- Two of these form the fork that holds a damper's lower eye on a vehicle's suspension arm.
- Datum: the flat steel saddle on the arm, and the damper's pin, 19 mm above it. The saddle runs 50 mm inboard and 38 mm outboard of the pin.
- The eye is 30 mm wide and 28 mm round, on an M10 bolt. Shims fill the gap beside it.
- The damper's body widens 24 mm from the pin, so nothing may reach further on that side.
- Load on the pair: 4.8 kN at rest, leaning 24° inboard, and 9.3 kN at full bump, leaning 10°.
- Stones and mud.
- 80 a year.

The damper mostly pushes the tab down into the saddle, so a small flat plate is enough. It is 6 mm S355, laser cut, with one 10.5 mm hole. The outline is symmetric, so the same piece serves both sides of the fork and both sides of the vehicle.

Each tab takes half of 9.3 kN. On the M10 bolt that is 4,650 / (10 × 6) = 78 MPa. The foot is 52 mm long, which spreads the push to 15 MPa. The sideways share at rest, about 1 kN at 19 mm, adds only 7 MPa.

From the foot the sides taper to a rounded head. It stays within about 18 mm of the pin, clear of the damper's body as that swings, and still leaves 10.7 mm of steel above the hole. The foot also fits the saddle with room for a weld at both ends.

CAD program (OpenSCAD, mm):

```openscad
// Damper tab. y points up from the middle line of the arm's tubes: the saddle's face is at y = 23, and the damper's pin at x = 0, y = 42.

$fn = 96;
eps = 0.01;

CLEAR_10 = 10.5;
ARM_TUBE_D = 30;
ARM_PLATE_UPPER_T = 8;
DAMPER_EYE_UP = 42;
TAB_T = 6;

foot_y = ARM_TUBE_D / 2 + ARM_PLATE_UPPER_T;
foot_x = 26;            // half the width at the saddle
top_y = DAMPER_EYE_UP + 16;
top_x = 14;             // half the width at the top, before rounding
corner_r = 15;

module outline() {
    // angle inside each top corner, between the top and the sloping side
    corner = 90 + atan((foot_x - top_x) / (top_y - foot_y));
    arc_x = top_x - corner_r / tan(corner / 2);

    hull() {
        polygon([[-foot_x, foot_y], [foot_x, foot_y], [0, top_y - corner_r]]);
        for (side = [-1, 1])
            translate([side * arc_x, top_y - corner_r])
                circle(r = corner_r);
    }
}

difference() {
    linear_extrude(TAB_T)
        outline();
    translate([0, DAMPER_EYE_UP, -eps])
        cylinder(d = CLEAR_10, h = TAB_T + 2 * eps);
}
```
